One flat leg on each side carries a quadcopter's landing skid.

Measured in the leg's own plane, from the skid's axis upward and from the middle to either side:
- two skid clamps, each with an M2.5 screw at ±14.5, 10 up;
- a bracket on the body with four M2.5 screws at ±9, 53 and 60 up; it lies behind the leg from 49 up.

The leg leans 16 degrees from upright, top inward. Its inner face lies 4.4 mm outside the skid's axis. A hard landing pushes the skid straight up with 180 N. It stands in damp grass, and every gram counts. 4,000 a year.

The landing force passes close to the leg, so it bends little. The load pulls it away from the bracket's lower end, so the most stressed section is 53 mm up, across the two lower bracket screws. The middle of a 2 mm leg lies 9.4 mm inside the skid's axis there: 180 x 9.4 = 1,690 N mm. About 26.6 mm of board is left, a section of 17.8 mm³, which gives 95 MPa. FR4 bears several times that and does not mind wet grass. A board house routs it without tooling.

The leg widens slightly downward to take the two clamp screws. Between them the lower edge rises in an arch to about 18 mm, which leaves two feet and saves weight. Two slanting windows lie above the arch. They end 3 mm below the bracket, so they take nothing from the section with the largest bending moment.

All six holes are 2.7 mm, plain clearance for M2.5.

The model, in build123d:

```python
"""Leg."""

from build123d import *

SCREW_HOLE = 2.7
LEG_T = 2
LEG_FOOT_Y, LEG_FOOT_Z = 14.5, 10
LEG_TOP_Y, LEG_TOP_ZS = 9, (60, 53)
LEG_OUTLINE = [(0, 22, 5), (10.5, 6.5, 2), (19, 6.5, 3), (15, 69, 4)]
LEG_WINDOWS, LEG_WINDOW_R = [[(4.5, 44), (10.3, 24), (4.5, 31)]], 2


def flipped(points, sx=1, sy=1):
    return [(sx * x, sy * y, *rest) for x, y, *rest in points]


def with_left(half):
    """A right half, closed by its mirror image."""
    return half + [p for p in flipped(half, sx=-1)[::-1] if p[0]]


def rounded(corners):
    """A polygon from corners (x, y, radius)."""
    with BuildSketch() as sketch:
        Polygon(*[c[:2] for c in corners], align=None)
        for x, y, radius in corners:
            if radius:
                fillet(sketch.vertices().sort_by_distance((x, y, 0))[0], radius)
    return upward(sketch.sketch)


def window(centres, radius):
    """What a cutter of that radius leaves when it runs round the centres."""
    with BuildSketch() as sketch:
        Polygon(*centres, align=None)
        offset(amount=radius)
    return upward(sketch.sketch)


def upward(sketch):
    face = sketch.face()
    return face if face.normal_at().Z > 0 else -face


LEG_TOP_HOLES = [(y, z) for z in LEG_TOP_ZS for y in (LEG_TOP_Y, -LEG_TOP_Y)]

with BuildPart() as leg:
    with BuildSketch():
        add(rounded(with_left(LEG_OUTLINE)))
        for side in (1, -1):
            for centres in LEG_WINDOWS:
                add(window(flipped(centres, sx=side), LEG_WINDOW_R), mode=Mode.SUBTRACT)
    extrude(amount=LEG_T)
    with Locations(*with_left([(LEG_FOOT_Y, LEG_FOOT_Z)]), *LEG_TOP_HOLES):
        Hole(SCREW_HOLE / 2)

result = leg.part
```
